Design the floor of the water passages above a pool robot's pump. Zero is the pump's axis at the height of four post shoulders; x is forward, y left.

The posts stand at (30, ±47) and (-38, ±52), with 5.6 mm spigots 3.4 mm high. Their 120 mm diagonal may differ from yours by 0.4 mm either way. A manifold is screwed down on top. Its side passages end at y = ±94, between x = -48 and -9 over their walls; its rear passage, inside 2.2 mm walls, is 86 mm wide and ends at x = -58.

A turning hood passes up through the middle, 80.4 mm across at z = -8 and 80.2 at +2.4. Guide it sideways. Its lug, 3 mm wide near its top at z = -9, reaches a radius of 44.7 mm there and points forward at rest. Stop it a little beyond 90 degrees each way, against 2 N m. The floor lifts out for cleaning and lives in pool water; 40,000 a year.

The piece is one flat 2.4 mm plate in the plan of the three passages, with ears to the posts. Moulded ABS gives plate, guide and stops together.

A collar 8 mm deep under the plate guides the hood. Its bore tapers from about 80.9 to 80.7 mm and follows the hood, with roughly 0.25 mm a side. A chamfer at its lower edge leads the hood in.

Two blocks reach down to z = -15, which overlaps the lug by 6 mm. They stand at ±100 degrees; half their width and half the lug's take off about 5 degrees, so contact comes at about 95. The force there is 2 / 0.043 = 47 N.

Four close holes would bind on posts that vary by 0.4 mm. So the left front hole, 5.7 mm, sets the place. A 5.7 x 6.5 mm slot at the right rear post points at it and sets the angle. The other two are 6.5 mm and only clear. The slot accepts ±0.45 mm.

CAD program (CadQuery, mm):

```python
"""Duct floor. The pump's axis stands at x = -58, y = 0, and the post shoulders at z = 196. The diverter is the turning hood."""

from math import atan2, degrees, hypot, radians, tan
import cadquery as cq

WALL = 2.4
DRAFT = 0.7
PUMP_X = -58
DIVERTER_R = 40
DUCT_Z = 196
STEER_STOP = 100
POSTS, SPIGOT = [(-28, 47), (-96, 52)], (5.6, 3.4)
SPIGOT_HOLE, POST_PLAY = SPIGOT[0] + 0.1, 0.9  # a hole that locates, and the room across the others for unlike shrinkage
DUCT_X = (-106, -67)
DUCT_END = 94
DUCT_WALL = 2.2
DUCT = [(-36, 20), (-50, 64), (DUCT_X[1], 86), (DUCT_X[1], DUCT_END), (DUCT_X[0], DUCT_END), (DUCT_X[0], 85), (-91, 61), (-82, 20)]  # left side duct in plan
MOUTH_FRONT = 14
CHUTE_HALF = 43
CHUTE_BACK = -116


def duct_posts():
    return [(x, s * y) for x, y in POSTS for s in (-1, 1)]


def duct_ears(z0, z1):
    """Lugs from the pump's chamber out to the four posts."""
    ears = []
    inset = (z1 - z0) * tan(radians(DRAFT))
    for x, y in duct_posts():
        start, end = DIVERTER_R + 2, hypot(x - PUMP_X, y) + 5.5
        foot = cq.Sketch().rect(end - start, 11).vertices().fillet(5)
        head = cq.Sketch().rect(end - start - 2 * inset, 11 - 2 * inset).vertices().fillet(5 - inset)
        ears.append(
            cq.Workplane("XY", origin=(PUMP_X, 0, z0))
            .transformed(rotate=(0, 0, degrees(atan2(y, x - PUMP_X))))
            .center((start + end) / 2, 0)
            .placeSketch(foot, head.moved(cq.Location((0, 0, z1 - z0))))
            .loft(ruled=True)
        )
    return ears


def post_holes(d, close, z0, z1):
    """Holes for the four spigots, d across. A close one at the left front post sets the place, a slot that points at it sets the angle, and the other two only clear."""
    front, datum, far, rear = duct_posts()
    return (
        cq.Workplane("XY", origin=(0, 0, z0))
        .pushPoints([datum])
        .circle(close / 2)
        .pushPoints([far])
        .slot2D(d + POST_PLAY, close, degrees(atan2(datum[1] - far[1], datum[0] - far[0])))
        .pushPoints([front, rear])
        .circle((d + POST_PLAY) / 2)
        .extrude(z1 - z0)
    )


def chute_plan(grow):
    """The rear passage in plan."""
    half = [(PUMP_X - MOUTH_FRONT, MOUTH_FRONT), (PUMP_X - CHUTE_HALF, CHUTE_HALF), (CHUTE_BACK, CHUTE_HALF)]
    return (
        cq.Workplane("XY", origin=(0, 0, DUCT_Z))
        .polyline(half + [(x, -y) for x, y in reversed(half)])
        .close()
        .offset2D(grow, "intersection")
    )


top = DUCT_Z + WALL
duct = cq.Workplane("XY", origin=(0, 0, DUCT_Z)).polyline(DUCT).close().extrude(WALL)
floor = (
    cq.Workplane("XY", origin=(PUMP_X, 0, DUCT_Z))
    .circle(DIVERTER_R + 6)
    .extrude(WALL)
    .union(duct)
    .union(duct.mirror("XZ"))
    .union(chute_plan(DUCT_WALL).extrude(WALL))
)
for ear in duct_ears(DUCT_Z, top):
    floor = floor.union(ear)

floor = floor.union(
    cq.Workplane("XY", origin=(PUMP_X, 0, DUCT_Z)).circle(DIVERTER_R + 2.7).extrude(-8, taper=DRAFT)
)

# end stops of the diverter
for angle in (STEER_STOP, -STEER_STOP):
    floor = floor.union(
        cq.Workplane("XY", origin=(PUMP_X, 0, DUCT_Z))
        .transformed(rotate=(0, 0, angle))
        .center(DIVERTER_R + 3.4, 0)
        .rect(4.6, 5)
        .extrude(-15, taper=DRAFT)
    )

bore = (
    cq.Workplane("XZ", origin=(PUMP_X, 0, 0))
    .polyline([
        (0, DUCT_Z - 8),
        (DIVERTER_R + 1.1, DUCT_Z - 8),
        (DIVERTER_R + 0.45, DUCT_Z - 7.3),
        (DIVERTER_R + 0.33, top),
        (0, top),
    ])
    .close()
    .revolve(360, (0, 0), (0, 1))
)
floor = floor.cut(bore).cut(post_holes(SPIGOT[0], SPIGOT_HOLE, DUCT_Z - 1, top + 1))

result = floor
```
